The floor nozzle of our vacuum cleaner is an aluminium channel, open downward, 44 mm wide inside, with its ceiling 55 mm above the floor. Below 18 mm, two lips 50 mm apart close its sides. Air leaves by a 42 mm hole in the middle of the ceiling. It enters mainly through eight notches in the front lip, 78 mm apart and symmetrical about the middle, at 58 l/s in all.

Near the ends the air is too slow to carry grit. Design the insert that speeds it up, one for each half, 24 a year.

Measured from the middle, an end plug begins at 301 mm, with its underside 12 mm above the floor. Litter up to 10 mm high must pass. The insert carries no load except flying grit and small stones.

With one notch feeding it, the open channel moves 7.3 l/s through 44 × 55 mm, which is only 3 m/s. The channel should therefore grow with the number of notches that feed it.

The roof is a strip of 1.5 mm aluminium 5052, laser-cut 43.8 mm wide where it must drop into the channel. It starts level with the plug's underside, 12 mm above the floor, and climbs at 3.5° to about 29 mm near the middle. Just outside the second notch from the end the speed is then about 8 m/s; just outside the innermost notch it is about 17 m/s.

There the strip is bent upward on a 3 mm inside radius and runs to the ceiling. This upright stands about 24.5 mm from the middle, clear of the 21 mm radius of the outlet, and closes the inner end of the dead space above the slope. The sides of that space need closing too: over its outer 74 mm the strip lies wholly below the channel's walls, where a width of 43.8 mm would leave a slit of 3.1 mm to each lip, through which air and grit get above it. The outer 72 mm of the blank is therefore 49 mm wide, which fits under the walls and leaves 0.5 mm to each lip; the rest is 43.8 mm wide. The end plug, 43.6 mm wide, leaves a like gap of 3.2 mm to each lip, which leads into the space from its outer end; the plug's designer is asked to make its lowest 5.8 mm 49 mm wide as well. One bend makes the whole part, and 5052 bends and welds well.

The part in CadQuery (millimetres):

```python
"""Nozzle roof."""

from math import cos, radians, sin
import cadquery as cq

NOZZLE = (50, 40)
NOZZLE_WALL = 3
NOZZLE_TOP = 58
NOZZLE_ROOF_T, NOZZLE_ROOF_SLOPE, THROAT_Y = 1.5, 3.5, 25
ROOF_END_W, ROOF_END_L = 49, 72  # below the channel's walls the strip widens toward the lips
PLUG_W, PLUG_Y, PLUG_Z = 16, 309, 12

NOZZLE_INNER = NOZZLE[0] - 2 * NOZZLE_WALL
ROOF_FROM, ROOF_BEND = PLUG_Y - PLUG_W / 2 - 0.3, 3 + NOZZLE_ROOF_T / 2
ROOF_L = (ROOF_FROM - THROAT_Y - ROOF_BEND) / cos(radians(NOZZLE_ROOF_SLOPE))
ROOF_RISE = ROOF_L * sin(radians(NOZZLE_ROOF_SLOPE)) + ROOF_BEND * cos(radians(NOZZLE_ROOF_SLOPE))

# unit vector across the sloped strip, from its underside to its top, in (y, z)
across_y, across_z = sin(radians(NOZZLE_ROOF_SLOPE)), cos(radians(NOZZLE_ROOF_SLOPE))
heading = 180 - NOZZLE_ROOF_SLOPE

# lower corner at the lips, and the centre and radii of the bend
start = (ROOF_FROM - NOZZLE_ROOF_T / 2 * across_y, PLUG_Z + NOZZLE_ROOF_T / 2 - NOZZLE_ROOF_T / 2 * across_z)
bend_y = THROAT_Y + ROOF_BEND + ROOF_BEND * across_y
bend_z = PLUG_Z + NOZZLE_ROOF_T / 2 + ROOF_RISE
inner_r = ROOF_BEND - NOZZLE_ROOF_T / 2
outer_r = ROOF_BEND + NOZZLE_ROOF_T / 2

roof = (
    cq.Workplane("YZ")
    .moveTo(*start)
    .polarLine(ROOF_L, heading)
    .tangentArcPoint((bend_y - outer_r, bend_z), relative=False)
    .lineTo(bend_y - outer_r, NOZZLE_TOP - NOZZLE_WALL)
    .lineTo(bend_y - inner_r, NOZZLE_TOP - NOZZLE_WALL)
    .lineTo(bend_y - inner_r, bend_z)
    .tangentArcPoint((bend_y - inner_r * across_y, bend_z - inner_r * across_z), relative=False)
    .polarLine(ROOF_L, heading - 180)
    .close()
    .extrude((NOZZLE_INNER - 0.2) / 2, both=True)
)

roof_end = (
    cq.Workplane("YZ")
    .moveTo(*start)
    .polarLine(ROOF_END_L, heading)
    .polarLine(NOZZLE_ROOF_T, heading - 90)
    .polarLine(ROOF_END_L, heading - 180)
    .close()
    .extrude(ROOF_END_W / 2, both=True)
)

result = roof.union(roof_end)
```
